- Datum: the axis of a stainless M4 x 0.7 lead screw. This part is its nut and travels 19.5 mm.
- Job: pulls two fingers of a prosthetic hand by one looped 0.8 mm cord, so that either finger closes on when the other is blocked.
- The cord runs round a pulley, 8.9 mm across and 2.2 mm thick, on a 3 x 6 mm pin. Its strands leave 5 mm above the datum, through holes 3.2 mm either side of the middle.
- A 2 mm guide rod lies parallel to the screw, 5.1 mm to one side at the same height, and must stop the nut turning.
- Room: a floor 3.7 mm below the datum, a circuit board 9 mm above it, 7 mm to each side. Along the screw, 39 mm from the rear wall to a thrust bearing at the end where the cord leaves; a 6 mm collar sits on the screw's last 3 mm before that bearing.
- A 2 x 1 mm magnet faces the board on the centre line.
- Pull: 88 N at most in use. Greased, indoors. 20 a year.

It runs on a stainless screw and a steel rod, so phosphor bronze serves as both nut and bearing. At 20 a year it is milled from bar, with thread and guide bore cut in one set-up to keep them parallel.

The cord pulls 5 mm above the screw and tilts the nut with 88 × 5 = 440 N mm. A wing along the rod, 18.5 mm long against the body's 11, takes this as about 24 N at each end and spares the thread. Its bore is 2.03 mm.

A 2.3 mm slot forms the clevis for the pulley. Its floor lies 4.6 mm from the pin, 0.15 mm clear of the rim. The pin's 3.05 mm hole goes 6 mm down from the top and stops 0.5 mm above the thread. The body is 13.6 mm wide and keeps 0.5 mm from both floor and board; the magnet sits flush in its top.

The part in build123d (millimetres):

```python
"""Twin slider. One tendon runs from the ring finger round the pulley in this clevis to the little finger, so that either closes on when the other is blocked.
The lead screw's axis runs along x at z = SCREW_H, 19.5 above the origin; z points to the circuit board."""

from build123d import *

PULLEY_GAP = 2.3
MODULE = 0.4
WHEEL_TEETH = 33
PINION_TEETH = 27
MOTOR_H = 7.5
SCREW_H = MOTOR_H + MODULE * (WHEEL_TEETH + PINION_TEETH) / 2
TENDON_H = SCREW_H + 5
HOUSING_W = 14
SCREW_D = 4
ROD_Y = 5.1
GUIDE_BORE = 2.03
SLIDER_L = 11
SLIDER_H = (16.3, 28)
SLIDER_W = (3.3, 6.8)
GUIDE_L, GUIDE_TOP = 18.5, SCREW_H + 2.5  # the long wing on the rod takes the tendon's tilting moment off the thread
MAGNET_D, MAGNET_T, MAGNET_X = 2, 1, 3
CLEVIS_X, EQUALISER_X, EQUALISER_PIN, EQUALISER_SEAT = 2.4, 7, (3, 6), 3.05
TO_X = Rot(0, 90, 0)


def outline(*corners):
    """A sketch through corners x, y, with a radius as a third number where one is rounded."""
    points = [corner[:2] for corner in corners]
    if sum(a[0] * b[1] - a[1] * b[0] for a, b in zip(points, points[1:] + points[:1])) < 0:
        points.reverse()
    with BuildSketch() as shape:
        Polygon(*points, align=None)
        for x, y, radius in (corner for corner in corners if len(corner) == 3):
            fillet(shape.vertices().sort_by_distance((x, y, 0))[0], radius)
    return shape.sketch


def oblong(x0, x1, y0, y1, radius=0):
    return outline(*[(x, y, radius) if radius else (x, y) for x, y in ((x0, y0), (x1, y0), (x1, y1), (x0, y1))])


def slider_body(section):
    """A nut of this section, with its wing along the guide rod and the magnet's seat."""
    with BuildPart() as slider:
        extrude(Plane.YZ * section, amount=SLIDER_L)
        extrude(Plane.YZ * oblong(*SLIDER_W, SLIDER_H[0], GUIDE_TOP, 1), amount=GUIDE_L)
        with Locations(Pos(0, 0, SCREW_H) * TO_X):
            Hole(SCREW_D / 2)
        with Locations(Pos(0, ROD_Y, SCREW_H) * TO_X):
            Hole(GUIDE_BORE / 2)
        with Locations((MAGNET_X, 0, SLIDER_H[1])):
            Hole(MAGNET_D / 2 + 0.05, MAGNET_T)
    return slider.part


with BuildPart() as slider:
    add(slider_body(oblong(-SLIDER_W[1], SLIDER_W[1], *SLIDER_H, 1)))
    with Locations((CLEVIS_X, 0, TENDON_H)):
        Box(SLIDER_L, HOUSING_W, PULLEY_GAP, align=(Align.MIN, Align.CENTER, Align.CENTER), mode=Mode.SUBTRACT)
    with Locations((EQUALISER_X, 0, SLIDER_H[1])):
        Hole(EQUALISER_SEAT / 2, EQUALISER_PIN[1])

result = slider.part
```
